Design the wet shaft between a magnetic coupling and the propeller of an underwater glider. It runs at 720 rpm in open sea water. The motor gives 0.53 N m, and the magnets slip at 0.9. Thrust is up to 10 N.

Datum: the fore face of the bearing block, positive aft. Two ceramic bearings with 10 mm bores carry the shaft: one from 0 to 5 mm, the other from 120 to 128 mm. The rear one's outer ring is held both ways. The block's bore between them is 19 mm.

Forward, the coupling's inner hub has a 10 mm bore that ends at -43 mm, and an M4 set screw at -16 mm. Aft, the propeller's hub has a 10 mm bore from 128 to 161 mm, with a 4 mm cross pin at 153 mm. The shaft mustn't wander along its axis. Two a year.

Torque hardly loads this shaft: 0.9 N m on 10 mm gives 16 × 900 / (π × 10³) = 4.6 MPa, and the pin's hole leaves ample margin. The bearings and hubs fix the 10 mm, and sea water asks for stainless 316.

It is turned from 12 mm bar, 202 mm long, from -42 to 160 mm, which stops 1 mm short of the bottom of each hub's bore. Both ends are 9.99 mm across, so that bearings and hubs slide on by hand.

Between the bearings, from 5 to 120 mm, the shaft stays at 12 mm. That leaves a 1 mm shoulder against each inner ring. The rear shoulder and the pinned propeller hub take the rear bearing's inner ring between them, which holds the shaft both ways without circlips.

At -16 mm a flat, 1 mm deep and 7 mm long, takes the coupling's set screw, so its burr can't jam the hub. At 153 mm a 4 mm cross hole takes the propeller's pin. The ends are chamfered to lead into the bearings.

CAD program (FreeCAD, mm):

```python
"""Propeller shaft. z runs aft from the tail block's fore face."""

import FreeCAD as App
import Part
from FreeCAD import Vector

LEAD_IN = 0.5  # chamfer on seats and shaft ends
STARBOARD = Vector(0, -1, 0)
THRUST_X = -540
THRUST_T = 8
BLOCK_X = THRUST_X - THRUST_T
BLOCK_END = -676
FORE_BEARING, AFT_BEARING = (10, 19, 5), (10, 26, 8)  # 6800 and 6000, ceramic
SHAFT_FORE, SHAFT_AFT, INNER_HUB_SET = -506, -708, 16
HUB_PIN_Z = 25


def turned(*outline):
    """Revolves an outline of (diameter, z) about z."""
    points = [Vector(d / 2, 0, z) for d, z in outline]
    section = Part.Face(Part.makePolygon(points + points[:1]))
    return section.revolve(Vector(0, 0, 0), Vector(0, 0, 1), 360)


def block(x, y, z):
    return Part.makeBox(x[1] - x[0], y[1] - y[0], z[1] - z[0], Vector(x[0], y[0], z[0]))


def drill(mouth, way, d, depth):
    return Part.makeCylinder(d / 2, depth, mouth, way)


fore, aft, collar = BLOCK_X - SHAFT_FORE, BLOCK_X - SHAFT_AFT, (FORE_BEARING[2], BLOCK_X - BLOCK_END - AFT_BEARING[2])
shaft = turned((0, fore), (9, fore), (9.99, fore + LEAD_IN), (9.99, collar[0]), (12, collar[0]), (12, collar[1]), (9.99, collar[1]), (9.99, aft - LEAD_IN), (9, aft), (0, aft))
shaft = shaft.cut(block((-5, 5), (4, 5), (-INNER_HUB_SET - 3.5, -INNER_HUB_SET + 3.5)))
shaft = shaft.cut(drill(Vector(0, 5, BLOCK_X - BLOCK_END + HUB_PIN_Z), STARBOARD, 4, 10))

result = shaft
Part.show(result)
```
